The rope that lifts a prosthetic forearm ends in a swaged eye. The eye needs a post on the forearm's side that holds it and lets it swivel.

- Rope: 1.6 mm stainless.
- The rope's centre line must run 2.0 mm above the forearm's flat seat, in line with the groove that guides it.
- One M3 button-head screw, 5.7 mm head, passes through the post and a steel strip below, into a nut.
- Pull: about 63 N at each lift, 300 N if the wearer jerks. It acts parallel to the seat.
- The eye must not slip off, be pinched or be cut.
- Exposed to rain and sweat.
- One per arm, 150 a year.

The eye must stay loose while the screw is tight, so the part is a small spool that the screw clamps end to end.

A 1 mm lower flange and a 2 mm groove put the rope's centre at 2.0 mm and leave 0.4 mm beside the 1.6 mm rope. The core is 7 mm across, which leaves 1.8 mm of wall round the 3.4 mm bore. At 300 N the rope presses on it with about 300 / (7 × 1.6) = 27 MPa.

Both flanges are 12 mm, so they keep the eye in the groove. For that the eye must be swaged round the core before the spool is screwed on, free to turn but too small to pass a flange: a ready-made eye that goes over 12 mm can slip off again when the rope is slack. The lower one also resists tipping: 300 × 2 / 6 = 100 N on the screw.

It is turned from 303 stainless, which suits the wet, and tumbled so that no sharp edge works on the rope.

The model, in FreeCAD:

```python
"""Lift spool."""

import FreeCAD as App
import Part
from FreeCAD import Vector

CLEAR = {3: 3.4, 4: 4.5}
EDGE = 0.3
GROOVE_W = 2

flange_r, flange_t = 12 / 2, 1
groove_r = 7 / 2  # the lift rope's eye swivels on it
bore_r = CLEAR[3] / 2
height = GROOVE_W + 2 * flange_t

# Half the section of a turned piece, about z: (radius, z)
points = [
    (flange_r, 0),
    (flange_r, flange_t),
    (groove_r, flange_t),
    (groove_r, flange_t + GROOVE_W),
    (flange_r, flange_t + GROOVE_W),
    (flange_r, height - EDGE),
    (flange_r - EDGE, height),
    (bore_r + EDGE, height),
    (bore_r, height - EDGE),
    (bore_r, EDGE),
    (bore_r + EDGE, 0),
]
section = Part.Face(Part.makePolygon([Vector(r, 0, z) for r, z in points + points[:1]]))
spool = section.revolve(Vector(0, 0, 0), Vector(0, 0, 1), 360)

result = spool
Part.show(result)
```
